- Carries the rear end of a robot's balancing cylinder on the column.
- Column: blind bore of 40 H7, 62 mm deep, in a flat face (the datum), with an M12 thread 29 mm deep in the middle of its floor. Nothing supports the pin's outer end.
- Cylinder: hangs on a roller bearing of 40 × 68 × 38 mm that stands against that face. Its inner ring must be held tight.
- Load: 30 kN across the pin, at the middle of the bearing, from a nearly constant direction.
- The cylinder rocks by some 27°.
- Access for fitting and removal from the outer end only.
- Quantity: 2,000 a year.

The pin is a cantilever: 30 kN at 19 mm from the face makes 570 N m. At 40 mm across, with a 13.5 mm hole through it, the pin sees 92 MPa. Heat-treated 42CrMo4 takes that for life. It is turned from bar.

One M12 screw through the middle holds everything, since only the outer end can be reached. The pin is 99 mm long under its head, while bore and bearing together are 100 deep. It therefore never touches the floor of the bore, and all the screw's pull goes through the 49 mm head into the bearing's inner ring and the column's face.

The screw's head sinks 13 mm into a 20.5 mm counterbore, so nothing stands proud. The shank is 0.02 under size, and a 0.8 mm chamfer leads it into bearing and bore.

The pin must also come out once it has rusted in. Its head lies on the bearing, so with plain holes a puller would find no hold at the outer end. The counterbore is therefore tapped M22 × 1.5, 10 mm deep: with the screw out, a puller goes in there. The last 3 mm of the counterbore are left to the tap's run-out, and the screw's 18 mm head passes the thread.

The part in CadQuery (millimetres):

```python
"""Pivot pin."""

import cadquery as cq

LEAD = 0.8  # lead-in chamfer of seats and spigots
PLAY = 0.04  # comes off spigots and sliding shafts
CLEAR = {12: 13.5}

BEARINGS = {"SL04 5008": (40, 68, 38)}
BALANCE_BEARING = "SL04 5008"
PIN_D, _, EYE_WIDE = BEARINGS[BALANCE_BEARING]
PIVOT_DEEP = 62
PULLER = (22, 1.5)  # thread and pitch, in the counterbore; the screw's head passes it


def balance_pin(length):
    """Origin under its head; a screw through it draws it home, and a puller in its counterbore draws it out."""
    d, pitch = PULLER
    shank, head = (PIN_D - PLAY / 2) / 2, 49 / 2
    bore, core, thread = CLEAR[12] / 2, (d - pitch) / 2, d / 2
    outside = [
        (shank - LEAD, -length),
        (shank, -length + LEAD),
        (shank, 0),
        (head - LEAD, 0),
        (head, LEAD),
        (head, 8 - LEAD),
        (head - LEAD, 8),
    ]
    inside = [
        (thread, 8),
        (thread, -2),
        (core, -2 - pitch / 2),
        (core, -5),
        (bore + LEAD, -5),
        (bore, -5 - LEAD),
        (bore, -length + LEAD),
        (bore + LEAD, -length),
    ]
    return cq.Workplane("XZ").polyline(outside + inside).close().revolve(360, (0, 0, 0), (0, 1, 0))


result = balance_pin(PIVOT_DEEP + EYE_WIDE - 1)
```
